Design a free-running compound gear for a micro servo. It turns on a 1.2 mm hardened sensor shaft, standing on a nylon pad, our height 0. The output gear's underside is at 3.75 mm; with the hub off, a push on the output comes down through your part to the pad.

It is driven by a 10-tooth acetal pinion: module 0.25, shift +0.5, tip 3.2 mm, from −0.25 to 1.4. It drives a 37-tooth wheel in PBT-GF30: module 0.25, shift −0.35, tip 9.6 mm, from 1.45 to 3.45. Both turn on one axis 6.0 mm away, with 25° teeth. A 9.4 mm wheel on that same axis ends at −0.25.

Torque is 0.02 N m at stall, free speed 1,400 rpm. The case may swell and part the axes by 0.04 mm. Greased; 200,000 a year.

The centre distance gives a 38-tooth wheel and an 11-tooth pinion. Both are moulded in one piece in PA6-GF30, which is strong enough for the pinion's 0.02 / 0.0014 = 14 N and unlike both mating plastics.

A swelling of 0.04 mm is a sixth of a 0.25 module, so the teeth are long. The wheel is 9.9 mm across and the pinion 3.42 mm.

The shaft is thick for such a small pinion. With a 1.23 mm bore, the eleven teeth leave 0.55 mm of rim below their roots.

The wheel's face is 1.1 mm, which keeps it clear of the 37-tooth wheel above. The whole gear is 3.65 mm high. It has 0.05 mm of end play on the pad and 0.05 mm to the output gear, and its plain end faces pass a push down. Three gate wells, 0.35 mm deep, keep the stubs inside the underside.

CAD program (build123d, mm):

```python
"""Second gear."""

import math
from collections import namedtuple
from build123d import *

LEAD_IN = 0.2
Stage = namedtuple("Stage", "module pinion wheel shift pinion_d wheel_d face")
STAGES = [
    Stage(0.3, 7, 30, 0.4, 2.85, 9.4, 0.8),
    Stage(0.25, 10, 38, 0.5, 3.2, 9.9, 1.1),
    Stage(0.25, 11, 37, 0.35, 3.42, 9.6, 2),  # eleven teeth leave a rim round the sensor shaft
    Stage(0.4, 7, 23, 0.3, 3.76, 9.76, 4.4),
]
PRESSURE_ANGLE = 25  # for broad roots
ROOT_CLEARANCE, THINNING = 0.15, 0.05  # modules
PINION_ROUND, WHEEL_ROUND = 0.35, 0.45  # modules: height of the round root
BORE_PLAY, END_PLAY, WHEEL_GAP = 0.03, 0.05, 0.3  # the bore is precision moulded, to 0.01
GATES, GATE_X, GATE_WELL_D, GATE_WELL = 3, 2.4, 1.4, 0.35  # wells that sink the gates' stubs below a wheel's face
WELL_FLOOR = 15.1
WELL_GAP = 0.2
POT_SHAFT_D = 1.2


def centres(stage):
    return stage.module * (stage.pinion + stage.wheel) / 2


FIRST_Z = WELL_FLOOR + WELL_GAP
SECOND_Z = FIRST_Z + STAGES[0].face + WHEEL_GAP
THIRD_Z = SECOND_Z + STAGES[1].face + WHEEL_GAP
OUTPUT_Z = THIRD_Z + STAGES[2].face + WHEEL_GAP
TRAIN_TOP = OUTPUT_Z + STAGES[3].face
GEAR_HEIGHTS = [THIRD_Z - END_PLAY - FIRST_Z, OUTPUT_Z - END_PLAY - SECOND_Z, TRAIN_TOP - THIRD_Z]  # of the compound gears
PINION_TURNS = [0.5, 0, 0.5]  # pitches by which their pinions stand turned, so that all teeth are in mesh
UP = (Align.CENTER, Align.CENTER, Align.MIN)


def polar(radius, angle):
    return radius * math.cos(angle), radius * math.sin(angle)


def involute_teeth(module, count, shift, tip, mate_reach, rounding, turn, z):
    """A spur gear's section with rounded roots; the first tooth points along x, turned on by that part of a pitch."""
    pressure = math.radians(PRESSURE_ANGLE)
    base = module * count / 2 * math.cos(pressure)
    root = mate_reach - module * ROOT_CLEARANCE
    foot, step = root + module * rounding, 2 * math.pi / count

    def half_tooth(radius):
        roll = math.acos(min(base / radius, 1))
        return (math.pi / 2 + 2 * shift * math.tan(pressure) - THINNING) / count + math.tan(pressure) - pressure - math.tan(roll) + roll

    radii = [foot + (tip - foot) * k / 6 for k in range(7)]
    with BuildSketch(Plane.XY.offset(z)) as section:
        with BuildLine():
            for tooth in range(count):
                middle = (tooth + turn) * step
                rising = [polar(r, middle - half_tooth(r)) for r in radii]
                falling = [polar(r, middle + half_tooth(r)) for r in reversed(radii)]
                Spline(rising)
                ThreePointArc(rising[-1], polar(tip, middle), falling[0])
                Spline(falling)
                ThreePointArc(falling[-1], polar(root, middle + step / 2), polar(foot, middle + step - half_tooth(foot)))
        make_face()
    return section.sketch


def pinion_teeth(stage, turn, z=0):
    return involute_teeth(stage.module, stage.pinion, stage.shift, stage.pinion_d / 2, centres(stage) - stage.wheel_d / 2, PINION_ROUND, turn, z)


def wheel_teeth(stage, turn):
    return involute_teeth(stage.module, stage.wheel, -stage.shift, stage.wheel_d / 2, centres(stage) - stage.pinion_d / 2, WHEEL_ROUND, turn, 0)


def rim(part, z, radius, x=0, y=0):
    """The circular edge of that radius about an upright axis."""
    return [e for e in part.edges().filter_by(GeomType.CIRCLE) if (e.arc_center - Vector(x, y, z)).length < 0.01 and abs(e.radius - radius) < 0.015]


k = 1
shaft = POT_SHAFT_D

face = STAGES[k].face
with BuildPart() as gear:
    extrude(wheel_teeth(STAGES[k], 0), face)
    extrude(pinion_teeth(STAGES[k + 1], PINION_TURNS[k], face), GEAR_HEIGHTS[k] - face)
    Cylinder((shaft + BORE_PLAY) / 2, GEAR_HEIGHTS[k], align=UP, mode=Mode.SUBTRACT)
    chamfer(rim(gear, 0, (shaft + BORE_PLAY) / 2), LEAD_IN / 2)
    with PolarLocations(GATE_X, GATES):
        Cone(GATE_WELL_D / 2, GATE_WELL_D / 2 - LEAD_IN, GATE_WELL, align=UP, mode=Mode.SUBTRACT)

result = gear.part
```
